Needed: 400 a year of the part that joins a washing brush to its carrying beam, at the end without a motor.

Datum: the brush axis, x toward the beam, in mm.

- Bearing cup, 42 across, on the inner side: a 24 mm spigot, 3 long, and M4 threads at (17, 0) and (-12, ±12).
- Beam end, 25 across, at (81, 0): M4 threads at (73.2, 1.8) and (88.8, -1.8). Two 4 mm dowels stand out by 4 at (79.2, -7.8) and (82.8, 7.8); their distance scatters by up to 0.3 either way. Any part must fit any beam and keep the brush true.
- A sheet cover on the outer side, 156 x 44 inside and centred at (57, 0), needs its open side closed. It is held by two M4 posts with 6 mm studs at (31, 0) and (54, 0).
- The brush pushes with up to 45 N, square to x.
- Constant spray.

A flat plate reaches from brush to beam and shuts the cover too. It is laser-cut from 4 mm 304, because it stands in spray and carries threads.

The outline is 155.4 x 43.4, which leaves 0.3 mm to the cover all round. The cup's spigot sits in a 24.2 hole. At 4 mm the plate is as thick as the dowels stand out, and gives the cover's posts nearly six turns of M4.

The dowels set the brush's angle, so their openings are cut on the mill after the laser. One is a 4.03 hole. The other is a slot of that width, 0.6 mm longer and pointing at the first: it takes up the scatter in distance but still stops the plate turning.

The brush's push twists the joint with 45 × 81 = 3.6 N m. Over 16 mm between the dowels that is 228 N each, or 14 MPa on the plate.

The part in FreeCAD (millimetres):

```python
"""Idle end plate."""

import math
import FreeCAD as App
import Part
from FreeCAD import Vector


def polar(r, degrees, about=(0, 0)):
    return about[0] + r * math.cos(math.radians(degrees)), about[1] + r * math.sin(math.radians(degrees))


def both(*values):
    return sorted({s * v for v in values for s in (-1, 1)})


CLEAR = {2.5: 2.9, 3: 3.4, 4: 4.5, 5: 5.5, 6: 6.6, 8: 8.4, 10: 10.5}
BRACKET_SLOPE = 14
COVER_L = 158
COVER_W = 46
COVER_T = 1
COVER_MID = 57
END_T = 4
END_GAP = 0.3
PLUG_SCREW_R = 8
DOWEL_HOLES = (3.98, 4.03)
DOWEL_FLOAT = 0.6  # the second dowel stands in a slot that points at the first, and takes up the scatter of their distance
ARM_SLOPE = 27
BEAM_S = 81
POST_S = (31, 54)
CUP_SCREWS = [polar(17, a) for a in (0, 135, 225)]
CUP_SPIGOT = (24, 3)


def holes(points, d):
    """Holes through the plate, as cylinders to cut."""
    return [Part.makeCylinder(d / 2, END_T, Vector(x, y, 0)) for x, y in points]


PLUG_SCREWS, PLUG_DOWELS = [[polar(r, BRACKET_SLOPE - ARM_SLOPE + a, (BEAM_S, 0)) for r in both(PLUG_SCREW_R)] for a in (0, 90)]
END_TAPS = [(s, 0) for s in POST_S]


def dowel_slot():
    h, r = DOWEL_FLOAT / 2, DOWEL_HOLES[1] / 2
    wire = Part.Wire([
        Part.LineSegment(Vector(-h, -r, 0), Vector(h, -r, 0)).toShape(),
        Part.Arc(Vector(h, -r, 0), Vector(h + r, 0, 0), Vector(h, r, 0)).toShape(),
        Part.LineSegment(Vector(h, r, 0), Vector(-h, r, 0)).toShape(),
        Part.Arc(Vector(-h, r, 0), Vector(-h - r, 0, 0), Vector(-h, -r, 0)).toShape(),
    ])
    slot = Part.Face(wire).extrude(Vector(0, 0, END_T))
    slot.Placement = App.Placement(Vector(*PLUG_DOWELS[1], 0), App.Rotation(Vector(0, 0, 1), BRACKET_SLOPE - ARM_SLOPE + 90))
    return slot


inset = 2 * (COVER_T + END_GAP)
length, width = COVER_L - inset, COVER_W - inset
part = Part.makeBox(length, width, END_T, Vector(COVER_MID - length / 2, -width / 2, 0))
part = part.makeFillet(1.5, [e for e in part.Edges if e.BoundBox.ZLength > END_T / 2])
part = part.cut(
    holes([(0, 0)], CUP_SPIGOT[0] + 0.2)
    + holes(CUP_SCREWS + PLUG_SCREWS, CLEAR[4])
    + holes(PLUG_DOWELS[:1], DOWEL_HOLES[1])
    + holes(END_TAPS, 4)
)
part = part.cut(dowel_slot())

result = part
Part.show(result)
```
